A ground roller on a mower needs an axle that is held at one end only and can be removed from the open side. The roller turns on two plastic bushes of 10 mm bore, whose outer flange faces are 50 mm apart. The arm has an 8 mm bore, 15 mm deep, behind a 2 mm steel washer, and an M5 bolt that can't turn, with a locking patch on its thread, comes through from its far side and stands 10 mm into the bore. Counting from the washer's outer face, the roller's middle lies 34 mm out and carries up to 130 N. Wet grass, grit and fertiliser reach the axle. The mower uses two, which makes 6,000 a year.

The axle is a cantilever that doubles as a bearing surface outdoors, so it is stainless steel. Grade 303 turns freely, and hexagon bar gives the head without milling.

The journal is 9.96 mm across for the 10 mm bushes and 50.6 mm long, which leaves the roller 0.6 mm of end play when the shoulder is tight on the washer. The 14 mm hexagon keeps the roller on and takes a socket from the open side.

The 8 mm spigot is 16.5 mm long, to pass the washer and end 0.5 mm short of the bottom of the arm's bore. It is tapped M5 for 11 mm from its end, so the bolt engages by 9.5 mm without bottoming, and the full thread stops short of the shoulder. Where the spigot enters the arm, 130 N × 36 mm on an 8 mm section with a 4.2 mm core hole gives about 100 MPa, which 303 carries well.

CAD program (CadQuery, mm):

```python
"""Roller pin. A socket on its hexagon screws it from outside onto the bolt that the arm holds."""

import math

import cadquery as cq

ROLLER_HUB_AT = 1.3
ROLLER_HUB_L = 48
PIN_D, PIN_SEAT_D, PIN_SEAT_L, PIN_HEX, PIN_HEAD_T, PIN_TAPPED = 9.96, 8, 16.5, 14, 4, 11

PIN_JOURNAL_L = 2 * ROLLER_HUB_AT + ROLLER_HUB_L

seat, r, thread = PIN_SEAT_D / 2, PIN_D / 2, PIN_TAPPED - PIN_SEAT_L
pin = (
    cq.Workplane("XZ")
    .polyline([
        (2.5, -PIN_SEAT_L), (seat - 0.5, -PIN_SEAT_L), (seat, -PIN_SEAT_L + 0.5), (seat, 0),
        (r - 0.3, 0), (r, 0.3), (r, PIN_JOURNAL_L), (0, PIN_JOURNAL_L),
        (0, thread + 5), (2.1, thread + 3.7), (2.1, thread), (2.5, thread),  # tapped M5
    ])
    .close()
    .revolve(360, (0, 0), (0, 1))
)
head = (
    cq.Workplane("XY")
    .workplane(offset=PIN_JOURNAL_L)
    .polygon(6, PIN_HEX / math.cos(math.pi / 6))
    .extrude(PIN_HEAD_T)
)

result = pin.union(head)
```
